- Pivot for a moving plate in a robot gripper. One carries a crank, two carry links.
- It stands on the palm, a 2 mm aluminium sheet with a 3.2 hole.
- The moving plate's underside must run 5 above the palm. The plate is 2 mm sheet, slightly thicker with its coating, and has a reamed 4.5 hole.
- An M3 screw runs through palm, pivot and a lock nut. It has to be fully tightened, yet the plate must turn freely.
- Side load on the plate: up to 170 N with the gripper stalled.
- Dry rooms, no oiling.
- 6,000 a year.

If the screw clamped the plate itself, every pivot would depend on how far someone turned the nut. The post takes the clamping instead. It is a steel bush whose upper end is a journal, 4.43 mm across and 2.3 mm long. Screw and nut are drawn hard onto it, and the 2 mm plate between the shoulder and the nut or screw head keeps 0.3 mm of end play.

Below the journal the bush is 6 mm across and exactly 5 mm long, which sets the plate's height. The bore is 3.1 mm, so the screw hardly shifts in it. At the foot, 170 N some 6 mm up gives 1.05 N m on 19.7 mm³: 53 MPa, easy for steel.

All diameters lie on one axis, so the part is turned complete from bright bar. 11SMnPb30 cuts cleanly at that size. A 0.2 mm chamfer leads the plate on, and nickel keeps rust off.

The part in CadQuery (millimetres):

```python
"""Link post."""

import cadquery as cq

THICK = 2  # the moving plate
PIVOT_PLAY = 0.3
BUSH_D, BUSH_BORE, BUSH_EDGE = 6, 3.1, 0.2
JOURNAL_D, JOURNAL_L = 4.43, THICK + PIVOT_PLAY  # the post ends in a journal, on which screw and nut are drawn tight
ROOT_SPACER = 5
length = ROOT_SPACER

bush = (
    cq.Workplane("XY")
    .circle(BUSH_D / 2)
    .extrude(length)
    .faces(">Z")
    .workplane()
    .circle(JOURNAL_D / 2)
    .extrude(JOURNAL_L)
    .faces(">Z")
    .edges()
    .chamfer(BUSH_EDGE)
    .faces(">Z")
    .workplane()
    .hole(BUSH_BORE)
)

result = bush
```
